Design the lower half of a clamp that holds a drone's arm, a 30 mm aluminium tube, between two frame plates. Measured from the tube's axis, the bottom plate's upper face lies 25 mm below. M3 screws come up through that 2 mm plate at 18.5 mm either side of the axis. The upper half of the clamp meets this one at the axis, and its two M3 screws come down at the same places, reaching 8 mm below the axis. Two clamps, 62 mm apart, hold each arm. The rotor's peak thrust of 135 N, 600 mm out from the inner clamp, loads the outer one with 1.3 kN upwards and presses the inner one down with 1.2 kN. Spray and wash water can reach it, and 400 are needed a year.

The half must seat the tube, pull it tight and pass 1.3 kN into the plates. I mill it from 8 mm flat bar in 6061-T6. The section is constant, but 400 slices of 8 mm are only 3.2 m of profile a year, too little for an extrusion die.

The block is 46 mm wide, and 10 mm of metal remains under the tube. Pressing down with 1.2 kN puts 1,200 / (30 x 8) = 5 MPa on the seat. The top face stops 0.25 mm below the axis, so the screws squeeze the tube before the halves meet.

One hole on each side serves the screws from both faces, with M3 thread 9 mm deep at either end. Each upper screw pulls 650 N, or about 130 MPa on its stress area. At 18.5 mm from the axis, 2 mm of wall is left between thread and tube. Tumbling breaks the edges, and anodising protects it from spray.

CAD program (FreeCAD, mm):

```python
"""Clamp base, drawn upside down: the tube's axis is the x axis, and +z points down to the bottom plate."""

import FreeCAD as App
import Part
from FreeCAD import Vector

TUBE_D = 30
WELL_H = 50
CLAMP_W = 46
CLAMP_T = 8
CLAMP_BOLT_Y = 18.5
CLAMP_GAP = 0.5
CLAMP_THREAD = 9


def holes(shape, d, points, z0, z1):
    return shape.cut([Part.makeCylinder(d / 2, z1 - z0, Vector(x, y, z0)) for x, y in points])


CLAMP_HOLES = [(0, -CLAMP_BOLT_Y), (0, CLAMP_BOLT_Y)]


def clamp_half():
    block = Part.makeBox(CLAMP_T, CLAMP_W, WELL_H / 2 - CLAMP_GAP / 2,
                         Vector(-CLAMP_T / 2, -CLAMP_W / 2, CLAMP_GAP / 2))
    tube = Part.makeCylinder(TUBE_D / 2, 2 * CLAMP_T, Vector(CLAMP_T, 0, 0), Vector(-1, 0, 0))
    return block.cut(tube)


base = clamp_half()
base = holes(base, 2.5, CLAMP_HOLES, 0, WELL_H)
base = holes(base, 3, CLAMP_HOLES, 0, CLAMP_GAP / 2 + CLAMP_THREAD)
base = holes(base, 3, CLAMP_HOLES, WELL_H / 2 - CLAMP_THREAD, WELL_H)

result = base
Part.show(result)
```
